Design the end piece that joins a cylinder's piston rod to a crank. Datum: the crank pin's axis; the rod comes from behind, square to it.

- Crank: two plates with inner faces 34.3 mm apart, joined by an 11.96 mm pin. It swings about 63 degrees against the rod.
- Bushes available: 12 mm bore, 14 mm outside, 15 mm long.
- Rod: its shoulder stops 36 mm behind the datum. Ahead of that is an M12 x 1.25 stud, threaded for 16 mm, then a plain 10 mm tip ending at 24 mm.
- The rod must not unscrew in service.
- A soft stop sits round the rod against this part's rear face. A 3 mm spring pin, 9 mm above the rod axis and 11 mm to its right as seen from behind, keeps the stop from turning and needs 6 mm of hold.
- A fixed lobe passes 15 mm below the rod axis.
- Load: 1,570 N push, 1,410 N pull. 400 a year.

A solid block with a cross bore and a threaded end does the job. I mill it from C45 bar and black it.

It is 32 mm wide, which leaves 2.3 mm between the crank plates, and takes two bushes side by side. They see 1,570 N / (2 × 12 × 15 mm) = 4.4 MPa. The height of 28 mm clears the lobe by 1 mm and leaves 7 mm of steel above and below the 14 mm bore. The front is rounded about the pin.

The rear face lies 36 mm from the pin, where the rod's shoulder seats. The thread is 18 mm deep and the hole 25 mm, so the stud's tip never touches bottom. The drill's point ends 2 mm short of the cross bore. An M5 set screw from above, 21 mm in, bears on the plain tip and locks the rod without harming its thread. A blind 3 mm hole in the rear face holds the spring pin.

CAD program (CadQuery, mm):

```python
"""Knuckle. Origin on the crank pin's axis, mid-width; the pin runs along z, +y is up, and the rod screws in from -x."""

import math
import cadquery as cq

LEAD = 0.5
DRILL_POINT = 140
FINE_D = 12
FINE_CORE = 10.8
PIN_BUSH_OD = 14
BODY_T = 32
KNUCKLE_H, KNUCKLE_W, KNUCKLE_L = 28, BODY_T, 36
KNUCKLE_THREAD, KNUCKLE_DEPTH = 18, 25
SET_SCREW = 5
SET_SCREW_AT = 21
STOPPER_PIN, STOPPER_PIN_L = 3, 12  # keeps the stopper square over the body's lobe
STOPPER_PIN_ASIDE = 11
STOPPER_PIN_UP = 9


def point_length(d):
    return d / 2 / math.tan(math.radians(DRILL_POINT / 2))


def drilled(d, depth):
    """The room of a hole drilled along +x from the origin, with its point."""
    return (
        cq.Workplane("XY")
        .polyline([(0, 0), (0, d / 2), (depth, d / 2), (depth + point_length(d), 0)])
        .close()
        .revolve(360, (0, 0, 0), (1, 0, 0))
    )


knuckle = (
    cq.Workplane("XY")
    .moveTo(-KNUCKLE_L, -KNUCKLE_H / 2)
    .lineTo(0, -KNUCKLE_H / 2)
    .threePointArc((KNUCKLE_H / 2, 0), (0, KNUCKLE_H / 2))
    .lineTo(-KNUCKLE_L, KNUCKLE_H / 2)
    .close()
    .extrude(KNUCKLE_W / 2, both=True)
)

# pin bore, with a lead-in at both ends
knuckle = (
    knuckle.faces(">Z")
    .workplane(origin=(0, 0, 0))
    .hole(PIN_BUSH_OD)
    .edges("%CIRCLE")
    .edges(cq.selectors.RadiusNthSelector(0))
    .chamfer(LEAD)
)

# rod thread at its major diameter, then the rest of the drilling
thread = cq.Workplane("YZ", origin=(-KNUCKLE_L, 0, 0)).circle(FINE_D / 2).extrude(KNUCKLE_THREAD)
knuckle = knuckle.cut(thread).cut(drilled(FINE_CORE, KNUCKLE_DEPTH).translate((-KNUCKLE_L, 0, 0)))

# set screw, from the top down to the rod's axis
set_screw = (
    cq.Workplane("XZ", origin=(SET_SCREW_AT - KNUCKLE_L, 0, 0))
    .circle(SET_SCREW / 2)
    .extrude(-KNUCKLE_H / 2)
)
knuckle = knuckle.cut(set_screw)

# stopper pin
knuckle = knuckle.cut(
    drilled(STOPPER_PIN, STOPPER_PIN_L / 2).translate((-KNUCKLE_L, STOPPER_PIN_UP, STOPPER_PIN_ASIDE))
)

result = knuckle
```
